- Sits on a rotating axle between two ball bearings and sets their distance, while a lock nut clamps the whole stack.
- Axle: 45.01 mm in diameter where the bearings sit.
- Bearings: 45 x 68 x 12 mm. Their inner rings are 52 mm across at the face; the outer rings begin at 58 mm.
- Housing: two shoulders for the outer rings, 35.8 mm apart, with a 63 mm bore between them.
- The axle must keep 0.2 mm of end float in the housing, so that heat does not preload the bearings.
- Turns with the axle at up to 90 rpm, in grease, behind seals.
- Quantity: 40 a year.

The length does the work here. The housing's shoulders stand 35.8 mm apart and the axle needs 0.2 mm of float, so the spacer is 36.0 mm long. The nut then clamps inner ring, spacer and inner ring solid, while the outer rings keep their play.

A 45.1 mm bore slides over the bearing seat. The outside is 49 mm: that lies within the 52 mm inner ring, so the spacer cannot rub on a seal or an outer ring. Between their chamfers the end faces have 200 mm² of area, so each 10 kN of clamping gives 50 MPa, which 6061 carries easily.

It is turned from bar, so that both end faces come out square to the bore. Chamfers of 0.3 mm keep burrs off the bearing faces.

The model, in build123d:

```python
"""Bearing spacer."""

from build123d import *

BEARING_S = (172, 220)
BEARING_SPACER = [(45.1, 0, 0.3), (49, 0, 0.3), (49, BEARING_S[1] - BEARING_S[0] - 12, 0.3), (45.1, BEARING_S[1] - BEARING_S[0] - 12, 0.3)]


def broken(profile):
    """The (radius, height) corners of a turned profile, with its chamfers."""
    corners, out = [Vector(p[0] / 2, p[1]) for p in profile], []
    for k, p in enumerate(profile):
        ends = [corners[k] + (corners[(k + j) % len(profile)] - corners[k]).normalized() * p[2] for j in (-1, 1)] if len(p) > 2 else [corners[k]]
        out += [(e.X, e.Y) for e in ends]
    return out


def half_section(profile):
    return Face(Wire.make_polygon([(r, 0, z) for r, z in broken(profile)]))


with BuildPart() as spacer:
    revolve(half_section(BEARING_SPACER), Axis.Z)

result = spacer.part
```
